- Gear that tilts a telescope through 90°, bolted to the saddle under one of its trunnions.
- Datum: tilt axis, saddle's outer face; angles from straight down at mid travel.
- Pinion: module 1.5, 18 teeth, 20°, 9 mm wide, 118.5 mm straight below the axis. Its teeth start 0.5 mm outward from the saddle, and a clutch plate 46 mm across follows them at 9.5 mm.
- Saddle threads: four M5 at radius 90.4, at -58°, -32°, 10° and 48°.
- Trunnion: 160 mm across. With the tube level (gear turned by +45°) it is lowered and lifted straight.
- Its radial drive pin, for a 10 mm slot, then points straight down and needs depth to radius 94.
- Room: radius 108, 9.8 mm outward from the saddle. From 5 to 10 mm above the axis the guard's lips reach in to 105 mm on each side.
- Torque: at most 29 N m, then a clutch slips.
- Outdoors, dew. One a year.

A centre distance of 118.5 mm with 18 teeth on the pinion makes a 140-tooth wheel. Travel of 90° uses 35 teeth, so only a sector of 37 is cut.

At 29 N m the tooth force is 29 / 0.105 = 276 N. The pinion covers 7.5 mm of the wheel's 8 mm. On 7.5 mm of 6061-T6 that gives about 276 / (7.5 × 1.5 × 0.46) = 53 MPa, so aluminium will do. The blank is laser-cut, drilled in a jig and hobbed on those holes; hard anodising protects the teeth from wear. At 8 mm it also leaves 1.8 mm of the room free, and 1.5 mm under the clutch plate.

The seat is cut to 80.2 mm radius. With the tube level, one side rises as a plumb jaw to 50 mm above the axis, flared by 4 mm at its tip, so the trunnion comes down straight. The pin's slot is 10 mm wide with an 18 mm mouth. Its bottom corners are rounded by 4 mm, so a slot that ended at radius 94 would be 10 mm wide only down to radius 90, 4 mm short of what the pin needs. The slot therefore ends at radius 98, which still leaves 5 mm of metal under the tooth roots. Countersinks keep the screws flush.

The part in CadQuery (millimetres):

```python
"""Elevation wheel."""

from math import acos, asin, cos, degrees, pi, radians, sin, tan
import cadquery as cq

CLEAR = {3: 3.4, 4: 4.5, 5: 5.5, 6: 6.6, 8: 9, 12: 12.5}
SINK = 2.24  # ISO 10642 head, in screw diameters
ALT_SWING = 45
TRUNNION_D = 160
SEAT_R = TRUNNION_D / 2 + 0.2
SADDLE_ANGLE = 110
JAW_H, JAW_LEAD, JAW_FLARE, TIP_R = 50, 15, 4, 2.5  # the side that is high at the horizon then stands plumb, so that a level tube is lowered straight in
GUIDE_R = 90.4
WHEEL_SCREW_ANGLES = (-58, -32, 10, 48)
MODULE = 1.5
WHEEL_TEETH = 140
SECTOR_TEETH = 37
BACKLASH = 0.06
WHEEL_T, WHEEL_RIM_R = 8, 103
DOG_W, DOG_R, DOG_CORNER, DOG_MOUTH, DOG_LEAD = 10, 98, 4, 20, 6  # the slot for the trunnion's drive pin stands upright at the horizon; it keeps its full width down to radius 94, where its corners begin


def polar(radius, angle):
    return radius * cos(radians(angle)), radius * sin(radians(angle))


def below(radius, angle):
    """A point so many degrees from straight under the tilt axis."""
    return polar(radius, angle - 90)


WHEEL_SCREWS = [below(GUIDE_R, a) for a in WHEEL_SCREW_ANGLES]


def teeth(count, drawn, inner, thickness):
    """Involute teeth of 20 degrees: a sector of so many teeth that hangs under its centre."""
    pitch, step = MODULE * count / 2, 360 / count
    base, root, tip = pitch * cos(radians(20)), pitch - 1.25 * MODULE, pitch + MODULE
    involute = lambda r: tan(acos(base / r)) - acos(base / r)
    half = lambda r: degrees((pi * MODULE / 2 - BACKLASH) / 2 / pitch + involute(pitch) - involute(r))
    end = drawn * step / 2
    shape = cq.Workplane("XY").moveTo(*below(inner, -end)).lineTo(*below(root, -end))
    last = -end
    for k in range(drawn):
        a = (k + 0.5) * step - end
        foot = a - half(root)
        shape = (
            shape
            .threePointArc(below(root, (last + foot) / 2), below(root, foot))
            .threePointArc(below(pitch, a - half(pitch)), below(tip, a - half(tip)))
            .threePointArc(below(tip, a), below(tip, a + half(tip)))
            .threePointArc(below(pitch, a + half(pitch)), below(root, a + half(root)))
        )
        last = a + half(root)
    return (
        shape
        .threePointArc(below(root, (last + end) / 2), below(root, end))
        .lineTo(*below(inner, end))
        .threePointArc(below(inner, 0), below(inner, -end))
        .close()
        .extrude(thickness)
    )


def cradle(rim, thickness):
    """The body of saddle and wheel. It is drawn at the horizon, where its high side is a plumb jaw with a flared, rounded tip, and turned back to mid travel."""
    end, tip = ALT_SWING - SADDLE_ANGLE, 90 + degrees(asin(JAW_H / rim))
    return (
        cq.Workplane("XY")
        .moveTo(*below(SEAT_R, end))
        .lineTo(*below(rim, end))
        .threePointArc(below(rim, (end + tip) / 2), below(rim, tip))
        .lineTo(SEAT_R + JAW_FLARE, JAW_H)
        .lineTo(SEAT_R, JAW_H - JAW_LEAD)
        .lineTo(SEAT_R, 0)
        .threePointArc(below(SEAT_R, (end + 90) / 2), below(SEAT_R, end))
        .close()
        .extrude(thickness)
        .edges("|Z")
        .filter(lambda e: abs(e.Center().x - SEAT_R) > 0.01)  # all but the ends of the plumb face
        .fillet(TIP_R)
        .rotate((0, 0, 0), (0, 0, 1), -ALT_SWING)
    )


def dog_slot(thickness):
    """For the drive pin of the trunnion, with a flared mouth."""
    half = [(DOG_MOUTH / 2, 2 - SEAT_R), (DOG_W / 2, -SEAT_R - DOG_LEAD), (DOG_W / 2, -DOG_R)]
    return (
        cq.Workplane("XY")
        .polyline(half[::-1] + [(-x, y) for x, y in half])
        .close()
        .extrude(thickness)
        .edges("|Z")
        .edges("<Y")
        .fillet(DOG_CORNER)
        .rotate((0, 0, 0), (0, 0, 1), -ALT_SWING)
    )


wheel = (
    cradle(WHEEL_RIM_R, WHEEL_T)
    .union(teeth(WHEEL_TEETH, SECTOR_TEETH, DOG_R, WHEEL_T))
    .cut(dog_slot(WHEEL_T))
    .faces(">Z")
    .workplane(origin=(0, 0, 0))
    .pushPoints(WHEEL_SCREWS)
    .cskHole(CLEAR[5], SINK * 5, 90)
)

result = wheel
```
